- A trim ring round each lit eye of a robot's head. It hides the edge of the hole and keeps the eye from sinking inward.
- Datum: the flat seat round the hole, 36 mm across.
- Hole in the head: 32.6 mm, with a keyway at the bottom, 3.2 mm wide, whose end lies 17.6 mm from the hole's axis. The ring hides that too.
- Diffuser: polycarbonate, 30 mm across where it stands out of the hole, with its outer edge 2.4 mm above the seat. A flange behind the head's wall keeps it from coming out forward. The ring is joined to it.
- Touched and wiped by hands; no other load.
- Two a robot, 6,000 a year.

The ring has to cover the 1.3 mm between diffuser and hole's edge and rest on the head. At 36 mm outside it overlaps the hole's edge by 1.7 mm and ends where the flat seat does. At the keyway's corners, 17.67 mm from the axis, the overlap is only 0.3 mm, which still hides them. Beyond that the ball falls away, so small errors of position don't lift it.

The bore is 30.1 mm, a sliding fit on the diffuser that leaves room for a film of adhesive. Since the diffuser is polycarbonate, I mould the ring in the same material: both expand alike, and one adhesive suits both.

Its face slopes from 2.5 mm at the bore to 1.45 mm at the rim, where the edge is rounded by 1 mm for the wiping cloth. The inner edge ends 0.1 mm above the diffuser's. With a flat back and no undercut, a plain two-plate mould makes it.

The part in CadQuery (millimetres):

```python
"""Eye bezel."""

import math
import cadquery as cq

EYE_D = 36
EYE_RING = 30

turn = math.atan2(EYE_D / 2 - (EYE_RING / 2 + 0.03), 2.5 - 1.45)
reach = 1 * math.tan(turn / 2)

bezel = (
    cq.Workplane("XZ")
    .moveTo(EYE_RING / 2 + 0.05, 0)
    .lineTo(EYE_D / 2, 0)
    .lineTo(EYE_D / 2, 1.45 - reach)
    .tangentArcPoint((EYE_D / 2 - reach * math.sin(turn), 1.45 + reach * math.cos(turn)), relative=False)
    .lineTo(EYE_RING / 2 + 0.03, 2.5)
    .close()
    .revolve(360, (0, 0, 0), (0, 1, 0))
)

result = bezel
```
